The heated bed of a large 3D printer lies on a frame, and two cross members stiffen that frame between its long sides. The side beams are 80 mm high with inner faces 1,020 mm apart. Each has two 9 mm holes where the member meets it, 20 mm above and below mid-height. The plate's spacers stand on the member's top, level with the side beams, with M5 screws on its centre line 177 mm either side of mid-span. A printed part can put 600 N on one member, and the sag should stay under 0.3 mm. The frame gets warm below the plate. With 40 machines a year, 80 are needed.

Sag decides the section. A slotted profile 40 mm wide and 80 mm high has about 8.0e5 mm⁴. With all 600 N at mid-span and the ends free to tilt, it bends 600 x 1,020³ / (48 x 69,000 x 8.0e5) = 0.24 mm. Laid flat it would be several times softer and miss the limit.

It is the same height as the side beams, so the tops come level without packing. The profile's two cores lie 20 mm above and below the middle, just where the side beams have their holes. They are tapped M8 at both ends, and two screws an end keep the member from rolling.

The top slot takes nuts for the plate's screws, so there is no cross drilling. What remains is 6063-T6 sawn to 1,020 mm, tapped and anodised. The saw cut sets the frame's width, so its length and squareness matter most.

The model, in FreeCAD:

```python
"""Bed rib, drawn on end: its length runs along z and its height along y, both from the member's middle."""

import FreeCAD as App
import Part
from FreeCAD import Vector

CELL = 40  # grid of the slotted profile: slot 8
SLOT = dict(mouth=8.2, lip=4.5, wide=20, floor=13.2, deep=12, core=8, corner=3)
BEAM = 2 * CELL
BED_W = 1100
PITCH = {8: 1.25}
Z = Vector(0, 0, 1)
BOTH = (-1, 1)

nx = 1
ny = 2
length = BED_W - BEAM
tapped = BOTH
core = SLOT["core"]


def cells(count, cell=CELL):
    return [(k - (count - 1) / 2) * cell for k in range(count)]


def prism(points):
    """A closed outline (x, y) extruded over the whole length."""
    corners = [Vector(x, y, -length / 2) for x, y in points]
    return Part.Face(Part.makePolygon(corners + corners[:1])).extrude(Z * length)


def t_slot():
    """A slot that opens toward +y from y = 0."""
    s = SLOT
    half = [
        (s["mouth"] / 2, 1),
        (s["mouth"] / 2, -s["lip"]),
        (s["wide"] / 2, -s["lip"]),
        (s["wide"] / 2, (s["wide"] - s["floor"]) / 2 - s["deep"]),
        (s["floor"] / 2, -s["deep"]),
    ]
    return prism([(-x, y) for x, y in half] + half[::-1])


def slotted_bar(nx, ny):
    w, h = nx * CELL / 2, ny * CELL / 2
    bar = Part.makeBox(2 * w, 2 * h, length, Vector(-w, -h, -length / 2))
    bar = bar.makeFillet(SLOT["corner"], [e for e in bar.Edges if e.BoundBox.ZLength > length / 2])
    cuts = []
    for turn, count, reach in ((0, nx, h), (90, ny, w), (180, nx, h), (270, ny, w)):
        for c in cells(count):
            cuts.append(t_slot().translated(Vector(c, reach, 0)).rotated(Vector(), Z, turn))
        if count == 2 and turn < 180:  # the hollow between two cores
            side = [(12, reach - 13.4), (8, reach - 9.4), (8, reach - 2.5)]
            side = [(x, -y) for x, y in side[::-1]] + side
            cuts.append(prism(side + [(-x, -y) for x, y in side]).rotated(Vector(), Z, turn))
    for x in cells(nx):
        for y in cells(ny):
            cuts.append(Part.makeCylinder(round(core - PITCH[core], 1) / 2, length, Vector(x, y, -length / 2)))
    for x in (5 - w, w - 5):
        for y in (5 - h, h - 5):
            cuts.append(Part.makeBox(5.6, 5.6, length, Vector(x - 2.8, y - 2.8, -length / 2)))
    return bar.cut(cuts)


bar = slotted_bar(nx, ny)
holes = []
for end in tapped:
    for x in cells(nx):
        for y in cells(ny):
            holes.append(Part.makeCylinder(core / 2, 3 * core + 1, Vector(x, y, end * length / 2), Z * -end))

result = bar.cut(holes)
Part.show(result)
```
